In a racing quadcopter a circuit board has to stand clear of a metal plate, at each of four M3 screws that rise through both. On the plate, every screw already carries a tightened steel nut, 5.5 mm across flats and up to 1.8 mm high, which is secured with medium threadlocker and must stay where it is. The board rests on this part and is held down from above with about 170 N. On the board's underside the nearest soldered pad is centred 5.5 mm from the screw's axis and is 3 mm across; nothing should touch it. The stack should stay low, and the craft flies outdoors. That makes 1,200 pieces a year.

A plain washer would have to sit on top of the nut, so I make a cap that goes over it and stands on the plate. The room inside is 6.7 mm in diameter and 2 mm deep, which clears the nut's corners and leaves at least 0.2 mm above it. With a 1 mm roof the cap is 3 mm high.

The outside is 8.5 mm, for a wall of 0.9 mm. Left square, its top edge would reach under the solder pad. A 0.75 mm chamfer brings the top down to 7 mm in diameter and leaves almost 0.5 mm to the pad. The 170 N press on the wall's foot with 8 MPa and shear the roof's rim with about as much. Solid ASA bears that, though creep of the roof has to be tested; ASA also insulates and stands sunlight. Liquid threadlocker can crack it under load, so any surplus must be wiped off nut and screw, and the rest must cure, before the cap goes on. It prints upside down, roof on the bed, so the hollow needs no supports, and 1,200 a year do not pay for a mould.

The part in CadQuery (millimetres):

```python
"""Base spacer. Cap over the stack nut: it keeps the power board off the frame, and its chamfer clears the nearest wire pad."""

import cadquery as cq

BASE_SPACER_D, BASE_SPACER_H, BASE_SPACER_BORE = 8.5, 3, 3.4
NUT_ROOM_D, NUT_ROOM_H, BASE_SPACER_CHAMFER = 6.7, 2, 0.75

spacer = (
    cq.Workplane("XY")
    .circle(BASE_SPACER_D / 2)
    .extrude(BASE_SPACER_H)
    .faces(">Z")
    .edges()
    .chamfer(BASE_SPACER_CHAMFER)
)
nut_room = cq.Workplane("XY").circle(NUT_ROOM_D / 2).extrude(NUT_ROOM_H)

result = spacer.cut(nut_room).faces(">Z").workplane(origin=(0, 0, 0)).hole(BASE_SPACER_BORE)
```
